A toy puppy's tail is a lever that a child tips back to make it bark. It comes in two halves; this is the left. Datum: pivot axis on the middle plane; y back, z up, x left.

- Body bearing: 5.25 mm bore, its mouth at x 5.3.
- Slot in the back, about z 19: 10.4 mm wide. Its ends must stop the tail upright and at 12 degrees back.
- Switch: top at y 7.2, z -2.9. It closes after 1 mm and bottoms at 1.5 mm.
- Return spring: 5.5 mm outside, 0.5 mm wire, level at z 6, from y 5.3 to a fixed seat at y 16.3.
- The right half has 2 mm pegs, 2.5 mm long, at the pivot and at z 33.
- The visible tail is a club from z 20 to 41, about 16 mm across.
- Pulls of 90 N upward, or sideways at z 33.
- 100,000 a year.

Two pulls and one small stroke decide this piece. The neck is 10 mm across with a 5 mm bore once both halves are welded. Sideways, the slot supports it at z 19, so the bending is 90 x 14 = 1,260 N mm, or 14 MPa. Upward, each 5 mm trunnion takes 45 N at about mid-length, 9 MPa with its 2.1 mm hole. ABS stands both, and it welds well with solvent.

An arm carries a round nub 7.4 mm behind the pivot, 0.1 mm above the switch. At 12 degrees it drops 1.5 mm and presses the switch by 1.4: past closing, short of the bottom. The nub stays within 0.3 mm of the switch's middle.

A 4.4 mm spigot, half of it on this piece, holds the spring. The club is hollow with a 1.5 mm wall. The half is injection moulded, parted at the seam and gated on the hidden arm; sockets of 2.1 mm take the pegs.

The model, in FreeCAD:

```python
"""Left tail half, about its pivot. X here is the brief's y (back), Y its z (up) and Z its x (left)."""

import math
import FreeCAD as App
import Part
from FreeCAD import Vector

THIN = 1.5  # small shells and inner pieces
DRAFT, LEAST_DRAFT = 0.75, 0.55  # degrees; the latter in bores and pockets
GAP = 0.2  # between pieces that only lie side by side
PLAY = 0.1  # end play of what turns or slides
TAIL_CLUB = [(5.5, 0), (6, 4), (7.3, 8.5), (8, 13), (6.8, 17.2), (3.8, 20), (0, 21)]  # radius, height above its foot
PAW_PEG_D = 2
TAIL_PIVOT = (31.5, 91.5)
TAIL_FOOT = 20
TAIL_NECK, TAIL_BORE = 10, 5
TRUNNION_D, TRUNNION_L = 5, 5
TAIL_ARM, TAIL_ARM_W, TAIL_NUB_D = 7.4, 4, 2.6  # the arm that works the switch
TAIL_SPRING_UP, TAIL_SPRING_SEATS, TAIL_SPIGOT_L = 6, (5.3, 16.3), 3  # above and behind the pivot
SWITCH_H = 5
BOARD_T = 1.6
TOP_BOARD_Z = 82
TAIL_SPRING = dict(wire=0.5, outer=5.5, active_coils=5, free_length=15, fitted_length=TAIL_SPRING_SEATS[1] - TAIL_SPRING_SEATS[0])
SWITCH_TOP = TOP_BOARD_Z + BOARD_T + SWITCH_H


def tan(degrees):
    return math.tan(math.radians(degrees))


def pin(d, start, end, draft=DRAFT, at=(0, 0)):
    """A round boss or hole along Z: d across at start, narrowing by draft toward end."""
    radii = [d / 2, d / 2 - abs(end - start) * tan(draft)][::1 if end > start else -1]
    base = Vector(at[0], at[1], min(start, end))
    if draft:
        return Part.makeCone(*radii, abs(end - start), base)
    return Part.makeCylinder(d / 2, abs(end - start), base)


def half_turn(edges):
    """The profile turned about Y, on the +Z side."""
    return Part.Face(Part.Wire(edges)).revolve(Vector(0, 0, 0), Vector(0, -1, 0), 180)


def tail_club(inset):
    foot = Vector(0, TAIL_FOOT + inset, 0)
    top = Vector(0, TAIL_FOOT + TAIL_CLUB[-1][1] - inset, 0)
    ways = [Vector(b[1] - a[1], a[0] - b[0], 0).normalize() for a, b in zip(TAIL_CLUB, TAIL_CLUB[2:])]
    middle = [Vector(r, TAIL_FOOT + h, 0) - way * inset for (r, h), way in zip(TAIL_CLUB[1:], ways)]
    rim = Vector(TAIL_CLUB[0][0] - inset, foot.y + GAP, 0)  # the foot is a shallow cone, for draft
    side = Part.BSplineCurve()
    side.interpolate(Points=[rim, *middle, top], InitialTangent=Vector(0.1, 1, 0), FinalTangent=Vector(-1, 0, 0))
    return half_turn([side.toShape(), Part.makeLine(top, foot), Part.makeLine(foot, rim)])


club_peg, half_neck = (0, TAIL_FOOT + TAIL_CLUB[3][1]), TAIL_NECK / 2
nub = (TAIL_ARM, SWITCH_TOP + PLAY + TAIL_NUB_D / 2 - TAIL_PIVOT[1])

# the neck, round-ended at the pivot
low, side = Vector(0, -half_neck, 0), Vector(half_neck, 0, 0)
bend = Vector(half_neck * math.sqrt(0.5), -half_neck * math.sqrt(0.5), 0)
neck_top = TAIL_FOOT + 2 * GAP
outline = Part.makePolygon([side, Vector(half_neck, neck_top, 0), Vector(0, neck_top, 0), low])
neck = half_turn([Part.Arc(low, bend, side).toShape()] + outline.Edges)

# the spring's seat and spigot
seat = Part.makeBox(3, 6, 3, Vector(TAIL_SPRING_SEATS[0] - 3, TAIL_SPRING_UP - 3, 0))
spigot = Part.makeCylinder(
    TAIL_SPRING["outer"] / 2 - TAIL_SPRING["wire"] - PLAY / 2,
    TAIL_SPIGOT_L,
    Vector(TAIL_SPRING_SEATS[0], TAIL_SPRING_UP, 0),
    Vector(1, 0, 0),
)
spigot = spigot.common(Part.makeBox(10, 10, 5, Vector(TAIL_SPRING_SEATS[0] - 1, TAIL_SPRING_UP - 5, 0)))

# the arm, whose nub rolls on the switch
nub_r = TAIL_NUB_D / 2
nub_front, nub_back = Vector(nub[0] - nub_r, nub[1], 0), Vector(nub[0] + nub_r, nub[1], 0)
nub_arc = Part.Arc(nub_front, Vector(nub[0], nub[1] - nub_r, 0), nub_back).toShape()
outline = Part.makePolygon([
    nub_back,
    Vector(TAIL_ARM + nub_r, 0, 0),
    Vector(0, TAIL_NUB_D, 0),
    Vector(0, nub[1], 0),
    nub_front,
])
arm = Part.Face(Part.Wire([nub_arc] + outline.Edges)).extrude(Vector(0, 0, TAIL_ARM_W / 2))

collar = pin(TRUNNION_D + 2, half_neck + PLAY, 0, -2)
trunnion = pin(TRUNNION_D, half_neck, half_neck + TRUNNION_L, LEAST_DRAFT)
trunnion = trunnion.makeChamfer(0.5, [max(trunnion.Edges, key=lambda e: e.CenterOfMass.z)])

half = neck.multiFuse([seat, spigot, tail_club(0), arm, collar]).removeSplitter()
half = half.fuse(trunnion).removeSplitter()

bore = Part.makeCylinder(TAIL_BORE / 2, TAIL_FOOT, Vector(0, half_neck, 0), Vector(0, 1, 0))
hollow = tail_club(THIN).fuse(bore).removeSplitter()
hollow = hollow.cut(pin(PAW_PEG_D + 2, 0, 8, -DRAFT, club_peg))
half = half.cut(hollow)
half = half.cut(pin(PAW_PEG_D + PLAY, half_neck + TRUNNION_L, 0, 0))
half = half.cut(pin(PAW_PEG_D + PLAY, 0, 3, 0, club_peg))

result = half.removeSplitter()
Part.show(result)
```
